This is the outboard half of a two-piece rim for a foam-filled tyre on a pipe crawler. The joint with the other half is the datum. From there outward, the tyre needs a 102 mm seat for 6 mm, a flare to 114 mm at 13.5 mm, and support up to 15 mm. A 28.9 mm hub nose passes through the middle and centres both halves. Four M8 bolts with 13 mm hexagon heads pass through on a 63 mm circle into the hub and are tightened from outside with a socket. The wheel turns with up to 15 N m, may carry the machine's full 225 N, and works in water and grit. 480 are needed each year.

A foam-filled tyre can't be levered over a rim edge, so each half slides in from its own side and the bolts draw them together. This half is a plain ring, turned from 6061-T6 in two clampings and anodised.

Its outside follows the tyre: 102 mm, then the flare to 114. The inside is a cone nearly parallel to that flare, which leaves a wall of 2 to 2.5 mm and a dish that sheds mud.

The web is 4 mm thick. Peak torque puts 15 / 0.0315 = 476 N on the bolt circle, about 120 N a bolt, so the web needs no ribs. The dish is 92 mm wide at its floor. From the bolt heads' corners to its wall there are about 7 mm, enough for a socket. The 29 mm bore has 0.1 mm of play on the nose and a chamfer to find it.

The model, in CadQuery:

```python
"""Outer rim. Origin on the joint between the halves."""

import cadquery as cq

CLEARANCE = {2: 2.4, 2.5: 2.9, 3: 3.4, 4: 4.5, 5: 5.5, 6: 6.6, 8: 9}  # ISO 273 medium
LEAD_IN = 0.5  # chamfer on spigots, seats and shaft ends
TYRE_X = 144
RIM_D = 114
RIM_W = 48
BEAD_D = 102
BEAD_W = 30
RIM_SPLIT, RIM_WEB, RIM_DISH_D = 153, 4, 92
WHEEL_BOLT_PCD = 63
HUB_NOSE_D = 29


middle = TYRE_X - RIM_SPLIT
edge, bead = middle + RIM_W / 2, middle + BEAD_W / 2

rim = (
    cq.Workplane("XZ")
    .polyline([
        (HUB_NOSE_D / 2, 0),
        (BEAD_D / 2, 0),
        (BEAD_D / 2, bead),
        (RIM_D / 2, edge - 1.5),
        (RIM_D / 2, edge),
        (RIM_D / 2 - 1.5, edge),
        (RIM_DISH_D / 2, RIM_WEB),
        (HUB_NOSE_D / 2, RIM_WEB),
    ])
    .close()
    .revolve(360, (0, 0, 0), (0, 1, 0))
)

# foot of the dish: the second smallest circle, after the bore
rim = rim.edges("%CIRCLE").edges(cq.selectors.RadiusNthSelector(1)).fillet(2)
rim = rim.faces("<Z").edges().chamfer(LEAD_IN)

rim = (
    rim.faces("<Z")
    .workplane(origin=(0, 0, 0))
    .polarArray(WHEEL_BOLT_PCD / 2, 0, 360, 4)
    .hole(CLEARANCE[8])
)

result = rim
```
